Close a small centrifugal fan from above and let air in. Measure from the fan's axis at floor level.

The lower housing offers a flat face at z = 39.5. The air space to enclose is an arc of 31 mm radius about x = -1.5, widening to x = 38.5 and running straight to y = 48 between x = 20 and 38.5. The lower flange reaches 2.7 mm beyond it. The impeller is 54 mm across, ends at z = 47.6, draws through a 28 mm eye, and spins at 11,000 rpm.

A foam ring, 32 mm inside and 44 mm outside, is glued on top, with its foot at z = 50. A removable dust bin presses on it at z = 53.5. With the bin out, a child's finger can reach the inlet.

Three 2.6 x 12 mm screws at (-33, 20), (-27, -30) and (45, 12) clamp both halves to the chassis. 50,000 a year.

The cover is a shallow cup, open below, so a straight-pull mould makes it in ABS. Its walls and ceiling are 1.8 mm thick. That puts the ceiling at z = 48.2, only 0.6 mm over the impeller, which limits the air that leaks back from rim to eye. The top is flat where the foam ring sits.

The inlet matches the impeller's 28 mm eye. Across it lies a guard with a hub of 8 mm, eight spokes of 1.6 mm and a ring across the spokes, 18.4 mm inside and 21.6 mm outside, all moulded in. With the spokes alone, a round probe of about 6.6 mm passes. The probe that stands for the finger of a child under three is 5.6 mm, so spokes alone let such a finger through to the spinning impeller. With the ring, the widest probe that passes is about 3.9 mm, and a small child's finger still has to be tested. Some 360 mm² stay open for the air, against some 440 mm² without the ring.

The ears are only 2.6 mm high, not as tall as the cup. With the lower flange that makes 4.6 mm under the heads, so 7.4 mm of each 12 mm screw is left to bite into the chassis.

The model, in build123d:

```python
"""Scroll cover."""

import functools
import math
from build123d import *

WALL = 2
DRAFT = 1
CLEAR_D = 2.9
SCROLL_Z, SCROLL_TOP, SCROLL_WALL = 37.5, 50, 1.8
SCROLL_COVE = SCROLL_WALL / 2
SPOUT_ROUND = 1.5
SCROLL_EARS = [(-33, 20), (-27, -30), (45, 12)]
SPOUT = (20, 38.5, 30, 48)
IMPELLER_R = 27
EYE_R = 14
VOLUTE_R, VOLUTE_AT = IMPELLER_R + 4, -1.5  # its first half turn
UP = (Align.CENTER, Align.CENTER, Align.MIN)


def tan(degrees):
    return math.tan(math.radians(degrees))


def rects(w, l, spots=((0, 0),), r=0, turn=0):
    with BuildSketch() as sketch:
        with Locations(*spots):
            RectangleRounded(w, l, r, rotation=turn) if r else Rectangle(w, l, rotation=turn)
    return sketch.sketch


def discs(d, spots=((0, 0),)):
    with BuildSketch() as sketch:
        with Locations(*spots):
            Circle(d / 2)
    return sketch.sketch


def slot(a, b, w):
    """A slot w wide between the centres a and b."""
    with BuildSketch() as sketch:
        with Locations(((a[0] + b[0]) / 2, (a[1] + b[1]) / 2)):
            SlotCenterToCenter(math.dist(a, b), w, rotation=math.degrees(math.atan2(b[1] - a[1], b[0] - a[0])))
    return sketch.sketch


def prism(sketch, z0, z1, draft=0, mode=Mode.ADD, plane=Plane.XY, r=0):
    """Extrudes a sketch from z0 to z1. It has its true size at z0, and narrows by the draft; r rounds its edges at z1."""
    solids = []
    for face in sketch.faces():
        face = face if face.normal_at().Z > 0 else -face
        solid = extrude(face, abs(z1 - z0), taper=draft, mode=Mode.PRIVATE).solid()
        if r:
            solid = solid.fillet(r, solid.edges().group_by(Axis.Z)[-1])
        solids.append(plane * Pos(0, 0, z0) * (solid if z1 > z0 else solid.mirror(Plane.XY)))
    return add(solids, mode=mode)


def posts(d, spots, z0, z1, draft=0, mode=Mode.ADD):
    """Round posts or holes from z0 to z1: d across at z0, and narrowing by the draft."""
    h = abs(z1 - z0)
    ends = (d / 2, d / 2 - h * tan(draft))[:: 1 if z1 > z0 else -1]
    with Locations(*[(x, y, min(z0, z1)) for x, y in spots]):
        return Cone(*ends, h, align=UP, mode=mode) if draft else Cylinder(d / 2, h, align=UP, mode=mode)


def holes(d, spots, z0, z1, draft=0):
    return posts(d, spots, z0, z1, draft, Mode.SUBTRACT)


CUT = Mode.SUBTRACT


def volute(grow=0):
    """The scroll's plan: two half turns that widen toward the spout."""
    x0, x1, _, end = SPOUT[0] - grow, SPOUT[1] + grow, SPOUT[2], SPOUT[3] + grow
    small, small_at = VOLUTE_R + grow, VOLUTE_AT
    back = small_at - small
    tongue = (x0, math.sqrt(small**2 - (x0 - small_at) ** 2))
    with BuildSketch() as plan:
        with BuildLine():
            ThreePointArc(tongue, (small_at, small), (back, 0))
            ThreePointArc((back, 0), ((back + x1) / 2, (back - x1) / 2), (x1, 0))
            Polyline((x1, 0), (x1, end), (x0, end), tongue)
        make_face()
        fillet(plan.vertices().group_by(Axis.Y)[-1], SPOUT_ROUND + grow)
    return plan.sketch


def scroll_ears():
    return Sketch([slot((x, y), (0.8 * x, 0.8 * y), 7) for x, y in SCROLL_EARS])


SCROLL_EAR_TOP = SCROLL_Z + WALL + 2.6


@functools.cache
def make_scroll_cover():
    foot, ceiling = SCROLL_Z + WALL, SCROLL_TOP - SCROLL_WALL
    with BuildPart() as cover:
        prism(volute(SCROLL_WALL), foot, SCROLL_TOP, DRAFT, r=SCROLL_COVE + SCROLL_WALL)
        prism(scroll_ears(), foot, SCROLL_EAR_TOP)
        prism(volute(), foot, ceiling, DRAFT, CUT, r=SCROLL_COVE)
        ring = discs(21.6) - discs(18.4)  # it keeps a small child's finger from the impeller
        guard = discs(8) + [rects(2 * EYE_R + 2, 1.6, turn=a) for a in range(0, 180, 45)] + ring
        prism(discs(2 * EYE_R) - guard, ceiling, SCROLL_TOP, mode=CUT)
        holes(CLEAR_D, SCROLL_EARS, foot, SCROLL_EAR_TOP)
    return cover.part


result = make_scroll_cover()
```
